Under the pad of an air splint run long cloth pockets, each with an inflatable bladder inside. This part closes a pocket's front end.

- Datum: the pocket's centre line on the pad, at the pocket's front end.
- The pocket's inside is 43 mm high and 49 mm wide at its widest, with 19.5 mm shoulders. Its walls draw in by 20° to a width of 34 mm at the pad.
- The pad's edge is at least 15 mm ahead of the datum. Binding tape covers the outer 7 mm of the pad.
- An air tube of 6 mm leaves the pocket along the centre line, parallel to the pad, its axis 5.5 mm from it. The tube slides lengthwise as the bladder fills.
- The bladder reaches 50 kPa at most, over a section of 1,790 mm².
- It must be joined to pocket and pad on a flat-bed sewing machine, and be wiped with disinfectant.
- Quantity: 1,200 a year.

At 50 kPa the end is pushed out with 0.05 x 1,790 = 90 N. Spread over the pocket's girth of some 155 mm that is 0.6 N/mm, light work for 0.5 mm coated nylon. I laser-cut it as one flat panel, with the tube's hole in the same cut.

An upright flat end would leave the bag a sharp corner to fill. So the panel leans in by 35° up to a knee about 29 mm high, and by 55° above it, roughly as a full bag rounds off.

A flat panel cannot follow the curved shoulders in one piece. Its allowance is therefore notched into nine tabs, which lap 12 mm inside the pocket and are stitched there. At the pad an 8 mm foot turns outward, where the machine can reach it, and just fits the 15 - 7 = 8 mm of pad that the binding leaves free.

The hole is 9 mm for the 6 mm tube, so the tube can slide.

The model, in CadQuery:

```python
"""Palm nose. Nose and heel are a pocket's front and rear end.
The brief's datum is at x = 229, y = 0, z = 0; x runs forward, and z away from the pad, which in use is downward."""

import math
from itertools import pairwise
import cadquery as cq


def sin(degrees):
    return math.sin(math.radians(degrees))


def cos(degrees):
    return math.cos(math.radians(degrees))


def tan(degrees):
    return math.tan(math.radians(degrees))


CLOTH_T, SEAM = 0.5, 6  # coated nylon, and the allowance that each panel has beyond a seam
LAP, FOOT_W = 2 * SEAM, SEAM + 2  # a lapped seam is stitched along its middle, a foot 2 from its wall
FOOT_BEND, NOTCH, KNEE_R = 1, 0.7, 8
NOSE_X = 229
NOSE_LEANS = (35, 55)  # the nose leans in, and above its knee further in
TUBE_HOLE = 9
LONG = (24.5, 43, 19.5)  # half width, height, radius of the shoulders
LONG_TUCK = 20  # the walls' outward lean
PORT_FLANGE = (14, 0.8)
ELBOW_Z = 5.5
CHORDS, KNEE = 3, 2  # chords round a shoulder, and the corner that is the knee


def section_corners(lift):
    """Half a section, as (y, z): the wall's foot, so far over the pad, and points round the shoulder."""
    half, high, radius = LONG
    turns = [(90 + LONG_TUCK) * k / CHORDS - LONG_TUCK for k in range(CHORDS + 1)]
    shoulder = [(half - radius + radius * cos(turn), high - radius + radius * sin(turn)) for turn in turns]
    y, z = shoulder[0]
    return [(y - tan(LONG_TUCK) * (z - lift), lift), *shoulder]


def across(corner):
    return cq.Vector(corner.x, -corner.y, corner.z)


def both_halves(corners):
    return [*corners, *[across(corner) for corner in corners[::-1]]]


def end_corners():
    """Half the rim of the nose, from its foot to the crown, on the side of -y."""
    corners, through = [], cq.Vector(NOSE_X, 0, 0)
    for k, (y, z) in enumerate(section_corners(CLOTH_T)):
        lean = NOSE_LEANS[k > KNEE]
        corners.append(cq.Vector(through.x - (z - through.z) * tan(lean), -y, z))
        if k == KNEE:
            through = corners[k]
    return corners


def end_facets():
    """The outside of the nose: its face below and above the knee, its foot, and a tab of the allowance on each side of its rim.
    Each is (corners, the earlier facet on which it hangs by its first two corners, radius of that fold)."""
    corners = end_corners()
    rim, radius = both_halves(corners), FOOT_BEND + CLOTH_T
    outward, run = cq.Vector(FOOT_W, 0, 0), cq.Vector(-1, 0, 0)
    facets = [
        ([across(corners[0]), *both_halves(corners[:KNEE + 1])[:-1]], None, 0),
        ([across(corners[KNEE]), *both_halves(corners[KNEE:])[:-1]], 0, KNEE_R),
        ([rim[0], rim[-1], rim[-1] + outward, rim[0] + outward], 0, FOOT_BEND),
    ]
    for k, (a, b) in enumerate(pairwise(rim)):
        slant = math.sin((b - a).getAngle(run))
        notch, reach = (b - a).normalized() * (NOTCH / slant), run * ((LAP + radius) / slant)
        tab = [b - notch, a + notch, a + notch + reach, b - notch + reach]
        facets.append((tab, int(KNEE <= k < len(rim) - 1 - KNEE), radius))
    return facets


def trimmed(corners, origin, way):
    """The part of a convex facet that lies beyond origin, seen along way."""
    kept = []
    for a, b in zip(corners, corners[1:] + corners[:1]):
        u, v = (a - origin).dot(way), (b - origin).dot(way)
        if u >= 0:
            kept.append(a)
        if u * v < 0:
            kept.append(a + (b - a) * (u / (u - v)))
    return kept


def creased(facets):
    """The facets' planes, their corners cut back for the folds, and the folds as (plane across the fold's start, angle, radius, from and to along it)."""
    planes = [cq.Plane(a, b - a, (b - a).cross(c - a)) for (a, b, c, *_), *_ in facets]
    faces, starts = [corners for corners, *_ in facets], []
    for k, (_, on, radius) in enumerate(facets[1:], 1):
        after, before_z = planes[k], planes[on].zDir
        before_y = before_z.cross(after.xDir)
        angle = math.degrees(math.atan2(after.yDir.dot(before_z), after.yDir.dot(before_y)))
        setback = radius * tan(abs(angle) / 2)
        sides = [(i, after.origin + way * setback, way) for i, way in ((on, before_y * -1), (k, after.yDir))]
        for i, origin, way in sides:
            faces[i] = trimmed(faces[i], origin, way)
        starts.append((cq.Plane(sides[0][1], after.xDir, before_y * -1), angle, radius, sides))
    folds = []
    for start, angle, radius, sides in starts:
        spans = [
            sorted((corner - start.origin).dot(start.xDir) for corner in faces[i] if abs((corner - origin).dot(way)) < 1e-4)
            for i, origin, way in sides
        ]
        folds.append((start, angle, radius, max(span[0] for span in spans), min(span[-1] for span in spans)))
    return planes, faces, folds


def folded(facets, thickness):
    """Cloth on one side of such facets."""
    planes, faces, folds = creased(facets)
    pieces = [
        cq.Workplane(plane).polyline([plane.toLocalCoords(corner) for corner in corners]).close().extrude(thickness)
        for plane, corners in zip(planes, faces)
    ]
    for start, angle, radius, near, far in folds:
        turn = math.copysign(1, angle)
        pieces.append(
            cq.Workplane(start)
            .moveTo((near + far) / 2, thickness / 2)
            .rect(far - near, thickness)
            .revolve(abs(angle), (0, turn * radius, 0), (turn, turn * radius, 0))
        )
    cloth = pieces[0]
    for piece in pieces[1:]:
        cloth = cloth.union(piece)
    return cloth


# the tube's hole, square to the nose below its knee
lean = NOSE_LEANS[0]
hole_place = cq.Plane((NOSE_X - ELBOW_Z * tan(lean), 0, ELBOW_Z), (0, 1, 0), (cos(lean), 0, sin(lean)))
tube_hole = cq.Workplane(hole_place).circle(TUBE_HOLE / 2).extrude(CLOTH_T + PORT_FLANGE[1] + 1, both=True)

result = folded(end_facets(), CLOTH_T).cut(tube_hole)
```
